Between a servo motor's shaft and its magnets sits a core that carries both torque and magnetic flux.
- Shaft seat: 12.016 to 12.024 mm in diameter. The core must never slip on it at 0.9 N m, and goes on from one end.
- Magnets: eight arcs, 27.7 mm long, with an inner radius of 9.53 mm and an outer one of 12.1 mm. They are glued on, with parallel gaps of 2.0 mm between neighbours. They need to be placed evenly, and held if the glue gives way.
- A thin sleeve of 24.4 mm bore goes over the magnets.
- Length: 28 mm, between two rings that close the ends.
- Flux passes through the core from each magnet to the next and hardly changes as the rotor turns.
- 3,000 rpm, up to 120 °C, 20,000 a year.

The flux in the core is nearly steady, so it need not be laminated. The section is constant over 28 mm, which suits pressing and sintering in a copper steel: the ribs cost nothing extra, where bar stock would need milling.

The body is 19 mm across and leaves 0.03 mm for glue under each magnet. Eight ribs, 1.8 mm wide and 0.8 mm high, stand in the 2.0 mm gaps. They space the magnets and take the torque if the glue fails: 0.9 / 0.0099 = 91 N, shared by eight.

The bore is reamed to 12 mm H6, so it is 0.005 to 0.024 mm tighter than the shaft. The loosest case gives about 19 MPa of pressure, and 0.12 × 19 × π × 12² × 27 / 2 = 14 N m, far above the load. The tightest gives about 210 MPa of hoop stress, about half of what this steel bears. Chamfers of 0.5 mm lead it onto the shaft.

CAD program (CadQuery, mm):

```python
"""Rotor yoke."""

import cadquery as cq

LEAD_IN = 0.5
SHEETS = 56
SHEET_T = 0.5
STACK_L = SHEETS * SHEET_T
YOKE_BORE = 12
POLES, YOKE_D, YOKE_RIB_W, YOKE_RIB_H = 8, 19, 1.8, 0.8  # the ribs leave the magnets the width at which cogging cancels

# A round with a rib between each two magnets.
ribs = (
    cq.Workplane("XY")
    .polarArray(YOKE_D / 2, 180 / POLES, 360, POLES)
    .rect(2 * YOKE_RIB_H, YOKE_RIB_W)
    .extrude(STACK_L)
    .edges("|Z")
    .fillet(0.3)
)

yoke = (
    cq.Workplane("XY")
    .circle(YOKE_D / 2)
    .circle(YOKE_BORE / 2)
    .extrude(STACK_L)
    .faces("|Z")
    .edges(cq.selectors.RadiusNthSelector(0))
    .chamfer(LEAD_IN)
    .union(ribs)
)

result = yoke
```
